An air cylinder pushes this wedge along a hollow mandrel to spread four jaws inside a reel's core, with 4,700 N. Measured from the mandrel's shoulder, the jaws' feet bear on it from 117 to 153 mm, and they can be cut to suit its surface. With the core gripped, the piston rod's shoulder is 80 mm behind the datum; from there it moves 17 mm back and 8 mm forward, and over those 25 mm each jaw must travel 4.4 mm radially. The rod ends in an M20 x 1.5 thread 30 mm long. The mandrel's bore is 35.5 mm and closes at 182 mm. One goes into each of 150 machines a year, and it runs lightly oiled.

A travel of 4.4 mm in 25 mm sets the slope: 10° a side. The feet are 36 mm long and the wedge slides 25 mm under them, so the cone must be at least 61 mm long. It is 62.

The shank is 35 mm across, 0.25 mm clear of the bore all round, so the bore steadies it if the jaws load it unevenly. The length of 250 mm puts the tip 178 mm out at full stroke, 4 mm short of the bore's end.

Without friction, each jaw could press with 6.7 kN along a 36 mm line on a radius near 13 mm. That is a contact pressure of some 730 MPa, which would mark soft steel. So the cone is case-hardened to 60 HRC and ground. The shank starts as bright bar, and only its ends are turned. The M20 thread is 34 mm deep, so the rod's shoulder seats.

The model, in CadQuery:

```python
"""Wedge. z = 0 on the face that seats on the piston rod's shoulder, and the tip points to -z.

With the core gripped, the mandrel's shoulder is at z = -80.
"""

from math import radians, tan
import cadquery as cq

WEDGE_D = 35
WEDGE_ANGLE = 10
WEDGE_L = 250
WEDGE_CONE = 62
ROD_THREAD = (20, 1.5)
ROD_THREAD_L = 30
WEDGE_TIP = WEDGE_D / 2 - WEDGE_CONE * tan(radians(WEDGE_ANGLE))


def spun(*points):
    """An outline of (radius, z) points, revolved about z."""
    return cq.Workplane("XZ").polyline(points).close().revolve(360, (0, 0, 0), (0, 1, 0))


def tapped(size, depth, pitch):
    """Blind tapped hole, drilled three pitches deeper."""
    thread_r = size / 2
    drill_r = (size - pitch) / 2
    drill_depth = depth + 3 * pitch
    return spun(
        (0, 0),
        (thread_r, 0),
        (thread_r, -depth),
        (drill_r, -depth),
        (drill_r, -drill_depth),
        (0, -drill_depth - drill_r / tan(radians(59))),
    )


r = WEDGE_D / 2
d, pitch = ROD_THREAD
wedge = spun((0, 0), (r - 1, 0), (r, -1), (r, WEDGE_CONE - WEDGE_L), (WEDGE_TIP, -WEDGE_L), (0, -WEDGE_L))
wedge = wedge.cut(tapped(d, ROD_THREAD_L + 4, pitch))

result = wedge
```
